When a robot vacuum stops, dust must not fall back out of its bin through the inlet, so a light door has to close by its own weight and be lifted by the air stream, with 1,000 Pa at most behind it. It swings 60° about a level axis; the opening below is 64 mm wide and begins 2.7 mm ahead of that axis, and the ledge on which the free edge rests runs from 10 to 11.9 mm behind that axis and 0.75 mm below it. Two springy forks, from 36.2 to 38.4 mm either side of the middle, have 2.6 mm seats behind 1.9 mm necks and must keep the door in place when the bin is tipped out. The yearly need is 60,000.

Weight sets the opening pressure: 1.5 mm of ABS at 1,050 kg/m³ presses down with 0.0015 × 1,050 × 9.81 = 15 Pa. Behind the axis the air lifts only the 10 mm ahead of the ledge, while the weight acts over all 11.2 mm, and on the 2.3 mm of plate in front of the axis both turn the door the other way, so it opens at 15 × (11.2² − 2.3²) / (10² − 2.3²) = 19 Pa, a small part of the suction available. So a plain plate works without a spring.

It is 62.8 mm wide, which leaves about half a millimetre at each end, and reaches 11.2 mm from the axis. The free edge then lies 1.2 mm over the ledge and stays 0.7 mm short of the ledge's end. Half its thickness is 0.75 mm, so it closes level on the ledge.

The hinge is a 2.5 mm round bar across the whole plate, 76.8 mm long, ending flush with the forks' outer faces. It spreads their 1.9 mm necks by 0.6 mm on the way in and then turns with 0.1 mm of play.

In front, the bar alone does not close the opening: it reaches only 1.25 mm ahead of the axis and would leave a slit of 1.4 mm along the front wall, through which dust would fall back. So the plate is carried on to 2.3 mm ahead of the axis. That leaves 0.4 mm, and the plate's front corner, 2.4 mm from the axis, still clears the wall as it swings.

Plate and bar are one injection moulding, parted through the bar's middle and gated at the free edge.

CAD program (CadQuery, mm):

```python
"""Flap."""

import cadquery as cq

INLET = (-31.5, 31.5, -18.5, -6.5)
FLAP_L = 11.2
FLAP_NOSE = 2.3  # the plate's reach ahead of the axis, which closes the opening along its front wall
FLAP_T = 1.5
FLAP_PIN_D = 2.5
FLAP_FORK_XS = (36.2, 38.4)

x = INLET[1] - 0.1
plate = (
    cq.Workplane("XY", origin=(0, -FLAP_NOSE, 0))
    .box(2 * x, FLAP_NOSE + FLAP_L, FLAP_T, centered=(True, False, True))
)
pin = cq.Workplane("YZ").circle(FLAP_PIN_D / 2).extrude(FLAP_FORK_XS[1], both=True)
flap = plate.union(pin)

result = flap
```
